The outer rotor of a small blower motor needs its shell. It carries the ring magnet, closes the magnetic path behind it, and drives the wheel with about 0.1 N m at 5,500 rpm.

Heights are from the blower's underside, in mm. The magnet is 51.9 outside, 49 inside and 12 high, starting at 8.5. It is bonded NdFeB of 0.65 T with 8 poles, and runs 0.5 to 0.9 from the stator. The windings inside reach 21.5. The wheel's hub goes over the shell: its bore is 53.92 and must grip, and its top rests at 23.5 with a 3 mm inside corner, and is open in the middle out to radius 21.5. Six 2 mm studs come down from the hub on radius 22.7. Midway between them are cooling slots 4 × 2.8 on radius 24.4, and air must pass on to the windings. A steel boss with a 12 mm spigot is staked in the centre, with a 15 mm flange on top.

The yearly quantity is 50,000.

The magnetic return calls for steel, and a plain shell at this volume calls for drawing. I use 2 mm DC01.

1 mm would be too thin for this magnet. It gives about 0.4 T in the gap, so half a pole, 9.6 × 12 mm, sends up to 46 µWb along the wall. A section of 1 × 15 mm would take 3 T, or 2 T if the field follows a sine, and DC01 saturates from about 1.7 T. The section of 2 × 16 mm takes 1.4 T at most.

The magnet and the windings set the inside, so the thicker sheet goes outward and up, and the shell doesn't fit the hub and the boss of the brief. I ask the wheel's designer for a hub bore of 55.92 mm, a seat at 24.5 mm, an outside 2 mm wider and 1 mm higher, so that the hub's wall and top stay 2 mm thick, and studs 1 mm longer. I ask the boss's designer for a spigot 1 mm longer. Both must change together with this shell.

The outside is 56 mm, which gives the hub's new bore 0.08 mm of grip, and the inside is 52 mm, which leaves the magnet room for glue. The shell runs from 8.5 to 24.5 mm. Its top's underside is at 22.5 mm, 1 mm above the windings.

A shell 56 mm wide and 16 mm deep needs a blank of about 78 mm. The ratio to the mean diameter is 1.44, so one draw is enough. The outer corner radius of 4 mm clears the hub's 3 mm, and leaves 2 mm inside. That is only once the sheet, so the corner needs a restrike after the draw.

The top is pierced after drawing, true to the wall: 12 mm for the boss, six 2.2 mm holes for the studs, and six 3.6 mm holes for the cooling air. Under the hub's cooling slots, on radius 24 mm, these last six couldn't be pierced cleanly: they would reach out to radius 25.8 mm, and the top is flat only to 24 mm, where the corner begins. So they sit on radius 19.5 mm, where the sheet is flat and the hub's open middle leaves them clear. The air to the windings passes there, and the hub's slots, which end on the shell, aren't needed.

The part in CadQuery (millimetres):

```python
"""Rotor cup."""

from math import cos, radians, sin
import cadquery as cq


def polar(r, angle):
    return r * cos(radians(angle)), r * sin(radians(angle))


SHEET = 2  # 1 mm would saturate behind the magnet
CUP_D, CUP_Z, CUP_TOP, CUP_R, CUP_HOLE = 56, 8.5, 24.5, 4, 12
VENTS = 6
HUB_VENT_ANGLE = -8
CUP_VENT_R, CUP_VENT_D = 19.5, 3.6  # on the flat, inside the hub's open middle
STUD_R = 22.7
STUD_HOLE = 2.2


def cup_shape(diameter, bottom, top, radius):
    return (
        cq.Workplane("XY", origin=(0, 0, bottom))
        .circle(diameter / 2)
        .extrude(top - bottom)
        .faces(">Z")
        .edges()
        .fillet(radius)
    )


def on_cup(r, shift=0):
    """Places on the cup's top: at the angles of the hub's vents, or shifted on by a part of their pitch."""
    return [polar(r, HUB_VENT_ANGLE + (k + shift) * 360 / VENTS) for k in range(VENTS)]


cup = (
    cup_shape(CUP_D, CUP_Z, CUP_TOP, CUP_R)
    .cut(cup_shape(CUP_D - 2 * SHEET, CUP_Z, CUP_TOP - SHEET, CUP_R - SHEET))
    .faces(">Z")
    .workplane(origin=(0, 0, CUP_TOP))
    .hole(CUP_HOLE)
    .pushPoints(on_cup(STUD_R, 0.5))
    .circle(STUD_HOLE / 2)
    .cutBlind(-2 * SHEET)
    .pushPoints(on_cup(CUP_VENT_R))
    .circle(CUP_VENT_D / 2)
    .cutBlind(-2 * SHEET)
)

result = cup
```
